- Supports the thin skin of a drone's arm midway between its root and its controller bay, where the shells are otherwise unsupported for about 400 mm.
- Datum: the axis of the arm's round spar, 50.8 mm in diameter.
- Two half shells, 1.3 mm thick, close round the rib. Their outside there is about 91 mm wide and 94 mm deep, a rounded rectangle. Top and bottom each close in by 0.023 mm per millimetre outward.
- Rib, spar and shells are bonded; allow 0.2 mm of glue.
- The rib slides along the spar during assembly.
- Load: hand pressure and air on the shells. The spar carries the thrust.
- No leads pass outside the spar here.
- 200 a year; 0 to 40 °C, damp.

Only hand pressure and air reach this rib, so light walls will do. What it needs is glue area on two very different outlines. I print it in PA12 powder: the tapered rim comes straight from the arm's shape, and 200 a year do not call for a mould.

A rim 8 mm wide and 1.4 mm thick gives the shells their bonding face. A sleeve of the same width surrounds the spar. Its bore is 51.2 mm, which leaves the 0.2 mm glue line and still slides over the tube, and its outside is 53.8 mm.

One 1.4 mm web at the inboard face ties rim and sleeve together. Four 13 mm holes pass through it.

CAD program (CadQuery, mm):

```python
"""Mid rib."""

import math
import cadquery as cq

BOND = 0.2  # glue line
ARM = ((-695, 45, -52.5, 52.5, 3.5), (-678, 45, -52, 52, 3.5), (-470, 44.5, -47, 47, 3.3), (-270, 44, -42.5, 42.5, 3), (-157, 43, -40, 40, 2.8),
       (-112, 40.5, -39, 39, 2.35), (-68, 38, -38, 38, 2), (-54, 37.7, -37.7, 37.7, 2))
ARM_WALL = 1.3
FLANK_DRAFT = 0.055
MID_RIB_AT, RIB_W = -470, 8
SPAR_D = 50.8


def corners(x, y):
    return [(x, y), (-x, y), (-x, -y), (x, -y)]


def polar(radius, angle):
    return radius * math.cos(math.radians(angle)), radius * math.sin(math.radians(angle))


def station(x):
    return cq.Workplane("YZ", origin=(x, 0, 0))


def eased(rows, count):
    """Rows at even steps, on curves that pass through the given ones and never overshoot them."""
    steps = [math.hypot(b[0] - a[0], max(abs(v - u) for u, v in zip(a[1:4], b[1:4]))) for a, b in zip(rows, rows[1:])]
    rates = [[(v - u) / h for u, v in zip(a, b)] for a, b, h in zip(rows, rows[1:], steps)]
    slopes = [rates[0], *([2 * p * q / (p + q) if p * q > 0 else 0 for p, q in zip(a, b)] for a, b in zip(rates, rates[1:])), rates[-1]]
    out = []
    for i in range(count):
        s, k = i * sum(steps) / (count - 1), 0
        while k < len(steps) - 1 and s > steps[k]:
            s, k = s - steps[k], k + 1
        t, h = s / steps[k], steps[k]
        out.append([(1 + 2 * t) * (1 - t) ** 2 * a + t * (1 - t) ** 2 * h * p + t * t * (3 - 2 * t) * b + t * t * (t - 1) * h * q
                    for a, b, p, q in zip(rows[k], rows[k + 1], slopes[k], slopes[k + 1])])
    return out


def fairing(rows, wall=0.0):
    """The arm as a solid along x, or the room one wall inside it."""
    rows, sections = eased(rows, 22), []
    for k, (x, width, bottom, top, full) in enumerate(rows):
        a, b = rows[max(k - 1, 0)], rows[min(k + 1, len(rows) - 1)]
        width, bottom, top = (v - way * wall * math.hypot(1, (b[i] - a[i]) / (b[0] - a[0])) for i, v, way in ((1, width, 1), (2, bottom, -1), (3, top, 1)))
        rays = [polar(1, 15 * i - 90) for i in range(24)]
        rays = [(c / (size := (abs(c) ** full + abs(s) ** full) ** (1 / full)), s / size) for c, s in rays]
        draft = FLANK_DRAFT * min(1, (full - 2) / 0.8)
        points = [cq.Vector(x, (width + draft * (20 - abs(s) * (top - bottom) / 2)) * c, (top + bottom) / 2 + (top - bottom) / 2 * s) for c, s in rays]
        sections.append(cq.Wire.assembleEdges([cq.Edge.makeSpline(points, periodic=True, parameters=list(range(25)))]))
    return cq.Solid.makeLoft(sections)


def rib(start, width):
    """A rim that is bonded in the arm shells, on a web and a sleeve round the spar"""
    return (
        station(start).rect(120, 120).extrude(width)
        .cut(cq.Workplane(obj=fairing(ARM, ARM_WALL + BOND + 1.4)))
        .union(station(start).rect(120, 120).extrude(1.4))
        .intersect(cq.Workplane(obj=fairing(ARM, ARM_WALL + BOND)))
        .union(station(start).circle((SPAR_D + 3) / 2).extrude(width))
        .cut(station(start).circle((SPAR_D + 2 * BOND) / 2).extrude(width))
    )


result = rib(MID_RIB_AT, RIB_W).cut(station(MID_RIB_AT).pushPoints(corners(27, 28)).circle(13 / 2).extrude(2))
```
